In the wrist joint, one part must hold the gear's fixed ring to the forearm's cheek and carry the input shaft's bearings. Its zero is the fixed ring's outer face; distances run outward.

The fixed ring is 60 mm across, with twelve M3 threads on a 52 circle. The gear's turning outer ring begins 5 mm behind zero. The cheek has a 66 mm bore, a seat at 11 mm and twelve M3 threads on a 75 circle, turned 15° from the others.

The shaft runs at 3,000 rpm in two bearings, 8 x 19 x 6, side by side from 5 to 17 mm. Its 11 mm collar behind them takes an 11 x 17 x 4 seal. A pulley flange, 26 across, turns from 20 mm outward, and the belt pulls 56 N at 24.6 mm.

Peak joint torque is 37 N m. The gear is greased after assembly, and no grease may reach the belt. 300 a year.

Everything here is round and must be coaxial, so the part is turned from aluminium 6061, then milled and drilled.

A 66 mm spigot fits the cheek, and its rim reaches 2.5 mm over the fixed ring to centre it, stopping 2.5 mm short of the turning ring. Twelve screws hold each side. At the 52 mm circle peak torque asks 37 / 0.026 / 12 = 119 N of each.

The ring's screws sit in a hollow with a 6 mm floor. In its middle stands a neck 27 mm across for the bearings. They press in by 0.01 mm against a step and are held by a circlip in a 20 mm groove. The belt loads the outer one with 56 × 16.6 / 6 = 155 N. The neck ends at 19.5 mm, half a millimetre short of the pulley.

The seal's seat lies behind the bearings, and an O-ring groove in the zero face closes the joint to the fixed ring. Two M4 threads through the floor, opposite each other, let grease in and air out. They open on the belt's side, so an M4 x 6 screw on a copper sealing washer then shuts each.

The model, in build123d:

```python
"""J5 carrier."""

import math
from typing import NamedTuple
from build123d import *

FIT, LARGE_FIT = 0.03, 0.15  # play of a spigot; the same in a milled seat over 100
PRESS = 0.01
LEAD_IN = 0.5
SEAL_SLOPE = math.tan(math.radians(25))
PITCH = {3: 0.5, 4: 0.7, 5: 0.8, 6: 1, 8: 1.25, 10: 1.5, 12: 1.75}
CLEAR = {3: 3.4, 4: 4.5, 5: 5.5, 6: 6.6, 12: 13.5}
HEAD = {3: 5.5, 4: 7, 5: 8.5, 6: 10, 12: 18}
Z = Vector(0, 0, 1)


class Holes(NamedTuple):
    """Equal holes: their mouths, the way out of them, and how they are cut (drilled, tapped, reamed, bored, milled)."""
    at: list
    out: Vector
    d: float
    depth: float
    kind: str = "drilled"
    through: bool = True
    fine: float = 0  # the pitch of a fine thread

    @property
    def pitch(self):
        return self.fine or PITCH[self.d]


class Turned(NamedTuple):
    """A turned form: (diameter, z where it ends) for each step outside and inside, rising from start."""
    start: float
    outside: list
    inside: list = ()
    edge: float = LEAD_IN
    cone: tuple = ()  # the diameter and z at which a seal's lead-in begins


def play(d):
    return LARGE_FIT if d > 100 else FIT


def ring(d, n, start=0, centre=(0, 0)):
    """n points on a circle."""
    return [polar(d / 2, start + 360 * k / n, centre) for k in range(n)]


def polar(r, angle, centre=(0, 0)):
    return (centre[0] + r * math.cos(math.radians(angle)), centre[1] + r * math.sin(math.radians(angle)))


def at_z(z, points):
    return [Vector(x, y, z) for x, y in points]


class Tooth(NamedTuple):
    """A round-tooth belt and its pulleys' grooves."""
    pitch: float
    width: float
    face: float
    flange: float
    hub: float
    back: float  # outside the pitch line
    land: float  # inside it
    groove: tuple  # radius, depth, and the radius of the tips beside it
    cog: tuple  # the belt's tooth: radius, height, and the radius of its roots


HTD3 = Tooth(3, 6, 7.2, 1, 5, 0.8, 0.38, (0.91, 1.28, 0.3), (0.87, 1.17, 0.26))  # HTD 3M


class Hat(NamedTuple):
    """A unit with a hat flexspline and a crossed roller bearing; z = 0 is the hat's face."""
    size: int
    ratio: int
    d: float
    ring: float
    length: float
    pcd: float
    spline: float
    spline_pcd: float
    screw: int
    cord: float  # bore of the O-ring under its brim

    @property
    def mesh(self):
        return self.size * 2.54


GEAR5 = Hat(17, 100, 80, 13.5, 18.5, 74, 60, 52, 3, 64)
GEAR_SCREWS, GEAR_START = 12, 15


class Input(NamedTuple):
    """An input shaft and its bearings; distances run outward from the circular spline's face."""
    seat: float  # under wave generator and pulley
    collar: float
    seal: tuple  # bore, outside, width
    bearing: tuple  # the same
    wave: float  # where the wave generator's hub ends
    inner: float  # where the bearings begin
    spacer: float  # between them
    teeth: float  # where the pulley's teeth begin
    end: float  # under the washer that holds the pulley
    tooth: Tooth
    key: tuple  # width, length, depth in the shaft
    screw: int
    washer: tuple
    clip: tuple  # groove, thickness

    @property
    def outer(self):
        return self.inner + 2 * self.bearing[2] + self.spacer

    @property
    def land(self):
        """The outside of what bears on an inner ring."""
        return self.bearing[0] + 3.2


SMALL_INPUT = Input(8, 11, (11, 17, 4), (8, 19, 6), -12, 5, 0, 21, 27, HTD3, (2, 8, 1.2), 3, (3.2, 12, 1), (20, 1))
NECK_WALL, NECK_LIP = 4, 1.5  # a carrier's, round the bearings and beyond the circlip


class Stub(NamedTuple):
    name: str
    number: int  # its bearing's
    bearing: tuple
    pilot: float
    d: float
    flange: float
    pcd: float
    screws: int
    screw: int
    bore: float
    reach: float  # from its seat to the bearing


STUB5 = Stub("J5 stub", 6805, (25, 37, 7), 31, 48, 3, 40, 4, 3, 20, 11)


class Fork(NamedTuple):
    hub: float  # side of the link that turns
    cheek: float  # inside of the cheek
    seat: float  # under carrier, stub and motor plate
    seam: float  # under the cover
    gear: Hat
    input: Input
    stub: Stub
    spigot: float  # the carrier's, in the cheek
    d: float
    flange: float
    pcd: float
    floor: float
    ports: float  # between its two grease ports


FORK5 = Fork(45, 46.5, 56, 56, GEAR5, SMALL_INPUT, STUB5, 66, 83, 4, 75, 6, 36)
SPLINE_PILOT = 2.5  # how far a carrier sits over its circular spline
CORD, CORD_GROOVE = 1.5, (2.1, 1.15)  # O-rings; groove width and depth


def eased(points, edge, cone=()):
    """An anticlockwise outline with its outside corners chamfered; at cone the chamfer is a seal's lead-in."""
    out = []
    for a, b, c in zip(points[-1:] + points, points, points[1:] + points[:1]):
        u, v = Vector(*a) - Vector(*b), Vector(*c) - Vector(*b)
        deep = long = min(edge, u.length / 2.5, v.length / 2.5)
        if cone and b[1] == cone[1]:
            deep = b[0] - cone[0] / 2
            long = deep / SEAL_SLOPE
        if b[0] > 0 and v.cross(u).Z > 0:
            out += [(b[0] + w.X * deep, b[1] + w.Y * long) for w in (u.normalized(), v.normalized())]
        else:
            out.append(b)
    return out


def stairs(start, steps):
    ends = [start] + [z for _, z in steps]
    return [(d / 2, z) for k, (d, _) in enumerate(steps) for z in ends[k:k + 2]]


def half_sections(form):
    """A turned form's half section, as an outline of (radius, z)."""
    inside = form.inside or [(0, form.outside[-1][1])]
    return eased(stairs(form.start, form.outside) + stairs(form.start, inside)[::-1], form.edge, form.cone)


def revolved(points):
    """The solid that an outline of (radius, z) sweeps about z."""
    return Solid.revolve(Face(Wire.make_polygon([(r, 0, z) for r, z in points])), 360, Axis.Z)


def tube(inner, outer, z0, z1):
    return revolved([(inner / 2, z0), (outer / 2, z0), (outer / 2, z1), (inner / 2, z1)])


def cutters(patterns):
    """What the holes take away; a seat has a lead-in."""
    out = []
    for h in patterns.values():
        r = h.d / 2
        mouth = [(r + LEAD_IN, 0), (r, -LEAD_IN)] if h.kind == "bored" else [(r, 0)]
        depth = h.depth + (0.6 if h.through else 0)
        tool = revolved([(0, 0), *mouth, (r, -depth), (0, -depth)])
        out += [Plane(p, z_dir=h.out).location * tool for p in h.at]
    return out


def turned(form, holes=None, *others):
    """A turned piece with its holes and other cuts."""
    with BuildPart() as piece:
        with BuildSketch(Plane.XZ):
            Polygon(*half_sections(form), align=None)
        revolve(axis=Axis.Z)
        if holes or others:
            add([*cutters(holes or {}), *others], mode=Mode.SUBTRACT)
    return piece.part


def cord_groove(middle, z, way):
    """The groove of an O-ring in a face at z."""
    return tube(middle - CORD_GROOVE[0], middle + CORD_GROOVE[0], z, z + way * CORD_GROOVE[1])


def carrier_form(fork):
    """z = 0 is the circular spline's face."""
    shaft, seat = fork.input, fork.seat - fork.hub
    top, bore = shaft.outer + shaft.clip[1] + NECK_LIP, shaft.bearing[1]
    return Turned(
        -SPLINE_PILOT, [(fork.spigot - play(fork.spigot), seat), (fork.d, seat + fork.flange), (bore + 2 * NECK_WALL, top)],
        [(fork.gear.spline + FIT, 0), shaft.seal[1:], (bore - 4, shaft.inner), (bore - PRESS, top)], 0.4
    )


def carrier_holes(fork):
    gear, top = fork.gear, fork.seat - fork.hub + fork.flange
    return {
        "cheek screws": Holes(at_z(top, ring(fork.pcd, GEAR_SCREWS, GEAR_START)), Z, CLEAR[gear.screw], fork.flange),
        "spline screws": Holes(at_z(fork.floor, ring(gear.spline_pcd, GEAR_SCREWS)), Z, CLEAR[gear.screw], fork.floor),
        "grease ports": Holes(at_z(fork.floor, ring(fork.ports, 2, 90)), Z, 4, fork.floor, "tapped"),  # in at the lower, out at the upper
    }


def carrier_dish(fork):
    """Inside and outside diameter of the hollow in which the spline's screws sit."""
    return (fork.input.bearing[1] + 2 * NECK_WALL, fork.gear.spline_pcd + HEAD[fork.gear.screw] + 1)


def carrier_cord(fork):
    return round(fork.gear.mesh + 0.6)


def clip_groove(shaft):
    return (shaft.clip[0], shaft.outer, shaft.outer + shaft.clip[1] + 0.1)


fork = FORK5

groove = clip_groove(fork.input)

result = turned(
    carrier_form(fork), carrier_holes(fork), tube(*carrier_dish(fork), fork.floor, fork.seat - fork.hub + fork.flange), tube(0, *groove),
    cord_groove(carrier_cord(fork) + CORD, 0, 1)
)
```
